Two industrial plugs enter a robot's base through this housing, which is the front, top and bottom of a box; two separate flat ends close its sides. Measured from the middle of its front, it carries two bulkhead sockets at x −85 and −12, 3 mm below the middle, each with a 35 × 86 mm cut-out and M4 screws on 32 × 103 mm, and an M5 earth stud pressed into the floor at x −105, 41 mm behind the front. The front rests on four M5 pillars at ±128 and ±65 mm that stand 85 mm off a 288 × 164 mm back plate, while the rim squeezes a foam strip there to 2 mm. Technicians latch the plugs by hand, oil mist settles on everything, and 200 are made a year.

A channel gives three walls from one blank with two bends, and leaves straight edges to which the ends can be welded tight. I use 2 mm S235, laser-cut, bent to a 2 mm inside radius and powder-coated after welding.

The channel is 284 mm wide and 160 mm high, so its rim stays 2 mm inside the back plate's edge. Its depth follows from the pillars: 85 mm, plus 2 mm of front sheet, less 2 mm of squeezed foam, makes 85 mm. The screws therefore draw the front hard onto the pillars, and the foam is never crushed further.

The sockets' cut-outs and 4.5 mm holes are cut in the flat, as are the 5.5 mm holes for the pillars. The stud is a self-clinching one, for which its 5 mm hole is held to +0.08 mm. It is pressed in before coating, and its thread and a 24 mm circle of the floor round it are masked, so that the earth lug lies on bare steel and not on powder.

The part in build123d (millimetres):

```python
"""Junction box. A channel that carries the two sockets; four screws draw its rim into the foam until it stands on the pillars.
The origin lies on the robot's first axis, at the underside of its base: the middle of the box's front is at (0, -303, 90), and that front looks to -y, which is BACK here."""

import math
from collections import namedtuple
from build123d import *

STAND_H = 440
SHEET = 2
PITCH = {3: 0.5, 4: 0.7, 5: 0.8, 6: 1, 8: 1.25, 10: 1.5, 12: 1.75, 16: 2}
CLEAR = {3: 3.4, 4: 4.5, 5: 5.5, 6: 6.6, 8: 9, 10: 11, 16: 18}
SEALING_WASHER = (5.3, 12, 1.5)  # M5
NECK_Y = -212
BOX_W, BOX_Z0, BOX_Z1, BOX_Y = 284, 10, 170, -303
BACK_T = 4
PILLAR_PITCH = (256, 130)
PILLAR_THREAD = 8
BOX_FOAM_GAP = 2
EARTH_M = 5
STUD_AT = (-105, -262)
PLUG_X, PLUG_Z = (-85, -12), 87
PLUG_CUTOUT, PLUG_HOLES = (35, 86), (32, 103)  # size 16B bulkhead housing
UP = Vector(0, 0, 1)
DOWN = Vector(0, 0, -1)
RIGHT = Vector(1, 0, 0)
FRONT = Vector(0, 1, 0)
BACK = Vector(0, -1, 0)


def facing(way, x=0, y=0, z=0, across=None):
    """A plane at x, y, z that looks along way."""
    return Plane((x, y, z), across or (FRONT if way.X else RIGHT), way)


def on(plane, points, height=0):
    return [plane.from_local_coords((u, v, height)) for u, v in points]


def grid(w, h, u=0, v=0):
    return [(u + a * w / 2, v + b * h / 2) for a, b in ((-1, -1), (1, -1), (1, 1), (-1, 1))]


def rect(u0, u1, v0, v1, r=0):
    return [(u0, v0, r), (u1, v0, r), (u1, v1, r), (u0, v1, r)]


def oblong(w, h, r=0, u=0, v=0):
    return rect(u - w / 2, u + w / 2, v - h / 2, v + h / 2, r)


BASE = Pos(0, 0, STAND_H)
BOX_FACE, BACK_FACE = facing(BACK, y=BOX_Y), facing(BACK, y=NECK_Y)
STUD_SEAT = facing(UP, *STUD_AT, BOX_Z0 + SHEET)
BOX_MID, BOX_H, PILLAR_L = (BOX_Z0 + BOX_Z1) / 2, BOX_Z1 - BOX_Z0, NECK_Y - BACK_T - BOX_Y - SHEET


class Screws(namedtuple("Screws", "name frame way spots size grip length through kind", defaults=(0, "ISO4762"))):
    """Spots lie on the tapped face, way points to the heads; through is the thickness that is tapped right through."""

    @property
    def thread(self):
        return self.through or math.ceil(self.length - self.grip + 2 * PITCH[self.size])

    @property
    def deep(self):
        return self.through or math.ceil(self.thread + 2 * PITCH[self.size])


PILLARS = Screws("Pillar", BASE, BACK, on(BACK_FACE, grid(*PILLAR_PITCH, 0, BOX_MID), BACK_T), 5, 0, PILLAR_THREAD, BACK_T)
BOX_SCREWS = Screws("Box screw", BASE, BACK, [p + BACK * PILLAR_L for p in PILLARS.spots], 5, SHEET + SEALING_WASHER[2], 12, kind="ISO7380")
SOCKET_SCREWS = Screws("Socket screw", BASE, BACK, on(BOX_FACE, [p for x in PLUG_X for p in grid(*PLUG_HOLES, x, PLUG_Z)]), 4, 5, 14)
ADD = Mode.ADD
CUT = Mode.SUBTRACT


def outline(points, inset=0):
    """A sketch from corners (u, v) or (u, v, radius); a sketch stays as it is."""
    with BuildSketch(mode=Mode.PRIVATE) as s:
        if isinstance(points, list):
            turn = sum(a[0] * b[1] - a[1] * b[0] for a, b in zip(points, points[1:] + points[:1]))
            Polygon(*[p[:2] for p in points[:: 1 if turn > 0 else -1]], align=None)
            for p in points:
                if len(p) > 2 and p[2]:
                    fillet(s.vertices().sort_by_distance((*p[:2], 0))[0], p[2])
        else:
            add(points)
        if inset:
            offset(amount=-inset)
    return s.sketch


def prism(points, plane, a, b, mode=ADD, draft=0, inset=0):
    """Extrudes an outline from height a to b above the plane; with draft it narrows toward b."""
    extrude(plane.offset(a) * outline(points, inset), abs(b - a), dir=plane.z_dir * math.copysign(1, b - a), taper=draft, mode=mode)


def rounds(spots, way, d, a, b, mode=CUT):
    """Round holes, or with ADD bosses, from a to b along way."""
    with Locations(*[Plane(spot + way * min(a, b), z_dir=way) for spot in spots]):
        Cylinder(d / 2, abs(b - a), align=(Align.CENTER, Align.CENTER, Align.MIN), mode=mode)


def disc(plane, d, a, b, mode=ADD):
    rounds([plane.origin], plane.z_dir, d, a, b, mode)


def clear(s, counterbore=0, depth=0):
    rounds(s.spots, s.way, CLEAR[s.size], -1, s.grip + 1)
    if counterbore:
        rounds(s.spots, s.way, counterbore, s.grip, s.grip + depth)


def channel(half, t, leg):
    """A U of sheet: its web's outside lies on v = 0, its legs rise to leg; the bends are t inside."""
    return [(-half, leg), (-half, 0, 2 * t), (half, 0, 2 * t), (half, leg), (half - t, leg), (half - t, t, t), (t - half, t, t), (t - half, leg)]


BOX_SECTION, BOX_DEEP = facing(RIGHT, 0, BOX_Y, BOX_MID, DOWN), NECK_Y - BACK_T - BOX_FOAM_GAP - BOX_Y

with BuildPart() as p:
    prism(channel(BOX_H / 2, SHEET, BOX_DEEP), BOX_SECTION, -BOX_W / 2, BOX_W / 2)
    for x in PLUG_X:
        prism(oblong(*PLUG_CUTOUT, 2, x, PLUG_Z), BOX_FACE, -SHEET, 0, CUT)
    rounds(SOCKET_SCREWS.spots, FRONT, CLEAR[SOCKET_SCREWS.size], 0, SHEET)
    disc(STUD_SEAT, EARTH_M, -SHEET, 0, CUT)  # earth stud
    clear(BOX_SCREWS)

result = p.part
```
